The turntable joins a measuring arm's upright to the spindle on which the arm swings. Datum: the swing axis and the fixed base's top face; x runs along the upright's foot.

- Base: a neck 46 mm across rises 2.5 mm above the datum.
- Spindle: its flange, 44 mm across, lies between heights 3.5 and 6.5, with four M3 screws on a 36 mm circle.
- Upright: its foot, 94 × 17 mm, stands at height 18.5, centred on y = -4.5. It has M5 threads at x = ±40 and 3 mm dowels at x = ±30.
- A 6 × 16 mm stop pin at x = 0, y = -40 reaches down to height -3.5.
- Leads in an 8 mm soft sleeve pass at x = 0, y = -4.
- Load: 32 N of weight and 8 N m of tilt.
- The arm is carried about, so mass counts.
- Indoor use; 200 a year.

The piece must hold the upright square to the spindle and stay light. It is turned from 6061-T6: underside, rim, recess and register in one chucking, then the top face, with the disc held by that rim and underside in bored soft jaws, so that the face stays square to the register's axis. Pockets and holes are then milled and drilled.

The disc is 114 mm across and 18 mm thick, and runs 0.5 mm above the base. A recess 50 mm wide clears the neck by 2 mm all round. Above it, a 44 mm register centres the spindle flange.

The M5 screws enter from below, their heads sunk 11 mm, which leaves 7 mm under them. If the full 8 N m acts across the 17 mm foot, the screws carry 8,000 / 8.5 = 940 N, or 470 N each.

Three arc pockets, 14 mm deep, lie between the screws and the stop pin. They take out about 0.13 kg and leave a 4 mm top skin and a 5.5 mm rim. The stop pin sits 12 mm deep in a reamed hole. The 7.8 mm lead hole grips the sleeve.

The model, in OpenSCAD:

```openscad
// Turntable. It is drawn from its underside, z = 0, which lies 0.5 above the base's top face.
//
// NECK_TOP, TABLE_Z and TABLE_TOP count from the base's underside, 39.5 below that face.

$fn = 96;
EPS = 0.01;

EDGE_R = 2;
LEAD_IN = 0.5;
PIN_PRESS = 0.02;
STOP_PIN = 6;
DOWEL = 3;
CABLE_WAY = 7.8;
M3_PITCH = 0.5;
M5_CLEAR = 5.5;
M5_SINK = 9.5;
NECK_D = 46;
NECK_TOP = 42;
BASE_PIN_R = 40;
BASE_PIN_LENGTH = 16;
BASE_GROOVE = 4;
TABLE_D = 114;
TABLE_Z = 40;
TABLE_TOP = 58;
FLANGE_D = 44;
FLANGE_T = 3;
FLANGE_PCD = 36;
FOOT_Y = -4.5;
FOOT_SCREW_X = 40;
FOOT_DOWEL_X = 30;
TABLE_WAY = [0, -4];
TABLE_POCKETS = [[35, 110], [218, 22], [300, 22]];  // start angle, sweep
TABLE_POCKET_R = 41;
TABLE_POCKET_W = 21;
TABLE_SKIN = 4;

height = TABLE_TOP - TABLE_Z;
flange = NECK_TOP + 1 - TABLE_Z;

function polar(r, angle, about = [0, 0]) = about + r * [cos(angle), sin(angle)];

function circle_of(pcd, count, start = 45) =
    [for (k = [0 : count - 1]) polar(pcd / 2, start + 360 * k / count)];

function at_level(points, z) = [for (p = points) [p[0], p[1], z]];

// Points from one angle up to, but not including, the other.
function arc(r, from, to, about = [0, 0], steps = 48) =
    [for (k = [0 : steps - 1]) polar(r, from + (to - from) * k / steps, about)];

// Cuts a hole of (diameter, depth) corners upwards from each mouth.
module cut_holes(profile, mouths) {
    last = profile[len(profile) - 1];
    corners = concat(
        [[0, -EPS], [profile[0][0] / 2, -EPS]],
        [for (p = profile) if (p[1] > 0 || p[0] != profile[0][0]) [p[0] / 2, p[1]]
                           else [p[0] / 2, 0]],
        last[0] > 0 ? [[0, last[1]]] : []
    );
    for (mouth = mouths)
        translate(mouth)
            rotate_extrude()
                polygon(corners);
}

function plain(d, depth) = [[d, 0], [d, depth]];

function drill_tip(d, depth, point = 140) =
    [[d, depth], [0, depth + d / 2 / tan(point / 2)]];

function seat(d, depth, lead = LEAD_IN) = [[d + 2 * lead, 0], [d, lead], [d, depth]];

function tap_drill(d, pitch) = round((d - pitch) / 0.05) * 0.05;

function reamed(d, depth, beyond = 1) =
    let (core = tap_drill(d, 0.2))
    concat(seat(d, depth, 0.3), [[core, depth]], drill_tip(core, depth + beyond));

function tapped(d, pitch, depth) =
    let (core = tap_drill(d, pitch))
    concat(plain(d, depth), [[core, depth]], drill_tip(core, depth + 2 * pitch));

function counterbored(clear, head, sink, depth) =
    concat(plain(head, sink), [[clear, sink], [clear, depth]]);

module arc_slot(r, start, sweep, width) {
    end = start + sweep;
    polygon(concat(
        arc(r + width / 2, start, end),
        arc(width / 2, end, end + 180, polar(r, end)),
        arc(r - width / 2, end, start),
        arc(width / 2, start + 180, start + 360, polar(r, start))
    ));
}

module blank() {
    rotate_extrude($fn = 240)
        polygon(concat(
            [
                [0, flange + FLANGE_T],
                [FLANGE_D / 2, flange + FLANGE_T],
                [FLANGE_D / 2, flange + LEAD_IN],
                [FLANGE_D / 2 + LEAD_IN, flange],
                [NECK_D / 2 + 2, flange],
                [NECK_D / 2 + 2, 0],
                [TABLE_D / 2 - LEAD_IN, 0],
                [TABLE_D / 2, LEAD_IN]
            ],
            arc(EDGE_R, 0, 90, [TABLE_D / 2 - EDGE_R, height - EDGE_R], 24),
            [[TABLE_D / 2 - EDGE_R, height], [0, height]]
        ));
}

difference() {
    blank();
    for (pocket = TABLE_POCKETS)
        translate([0, 0, -EPS])
            linear_extrude(height - TABLE_SKIN + EPS)
                arc_slot(TABLE_POCKET_R, pocket[0], pocket[1], TABLE_POCKET_W);
    cut_holes(tapped(3, M3_PITCH, 6.5), at_level(circle_of(FLANGE_PCD, 4), flange + FLANGE_T));
    cut_holes(counterbored(M5_CLEAR, M5_SINK, height - 7, height + EPS),
              [for (side = [1, -1]) [side * FOOT_SCREW_X, FOOT_Y, 0]]);
    cut_holes(plain(DOWEL, height + EPS), [for (side = [1, -1]) [side * FOOT_DOWEL_X, FOOT_Y, 0]]);
    cut_holes(plain(CABLE_WAY, height + EPS), at_level([TABLE_WAY], 0));
    cut_holes(reamed(STOP_PIN - PIN_PRESS, BASE_PIN_LENGTH - BASE_GROOVE), [[0, -BASE_PIN_R, 0]]);
}
```
